A toothed belt lifts the probe of a laboratory liquid handler. At the top it turns round an idler pulley, and this part carries that pulley inside a hollow column.

Requirements, measured from the column wall's inner face:
- The wall is 4 mm thick, with a vertical slot 4.5 mm wide and 8 mm long. The axle is fixed through it from outside and shifted along it to tension the belt.
- The pulley has ball bearings, a 5 mm bore and a length of 8.8 mm. The belt's middle must run 11.5 mm from the wall.
- The pulley must stay on, yet come off for service.
- A guide rod passes 24.5 mm from the wall.
- The motor stalls at 67 N of belt pull, and both runs of the belt can carry it.
- 5 to 40 °C, with ethanol vapour.
- 300 are needed yearly.

Every feature is round and on one axis, so it is turned from bar, in 303 stainless because that cuts freely and needs no coating.

A 9 mm shoulder, 7 mm long, stands on the wall and puts the belt's middle at 11.5 mm. Beyond it a 4.98 mm pin carries the bearings. A groove 3.2 mm in diameter takes a spring clip, leaving the pulley 0.2 mm of end play. The whole axle is 18 mm long, 6.5 mm short of the guide rod.

The last 0.5 mm of the shoulder is turned down to 6 mm, so that it touches the inner ring only. The belt runs on a diameter of 13.6 mm, which leaves room for bearings only about 10 mm across, so a 9 mm face, about 3 mm too wide, would reach their turning outer rings and rub when the end play is taken up.

Both runs together pull 2 x 67 = 134 N. At the pin's root, 4.5 mm from the belt's middle, that gives 134 x 4.5 / 12.1 = 50 MPa. The 6 mm step starts 5 mm from the belt's middle, where the drill's point hollows it to 2.6 mm, and sees 134 x 5 / 20.4 = 33 MPa.

An M4 screw through the slot enters a thread 5 mm deep. Beside the slot the shoulder bears up to 3.9 mm from centre, so tipping loads the screw with 134 x 11.5 / 3.9 = 395 N, light for M4. The drilling is 6.3 mm deep at full diameter, and the drill's 118° point runs on for 1 mm, 0.3 mm into the pin. The dimple there is 1 mm wide, too small to weaken a 4.98 mm pin.

The model, in OpenSCAD:

```openscad
// Idler axle.

$fn = 96;

M4 = 4;
CORE = 3.3;
eps = 0.01;

// A hole up from the bottom face.
module hole(d, depth) {
    translate([0, 0, -eps])
        cylinder(d = d, h = depth + eps);
}

// A profile of (diameter, z) corners revolved about z.
module turned(profile) {
    rotate_extrude()
        polygon([for (p = profile) [p[0] / 2, p[1]]]);
}

difference() {
    turned([
        // The 6 mm step touches the bearing's inner ring only.
        [0, 0], [9, 0], [9, 6.5], [6, 6.5], [6, 7], [4.98, 7], [4.98, 16], [3.2, 16],
        [3.2, 16.65], [4.98, 16.65], [4.98, 18], [0, 18]
    ]);
    hole(M4, 5);
    hole(CORE, 6.3);
}
```
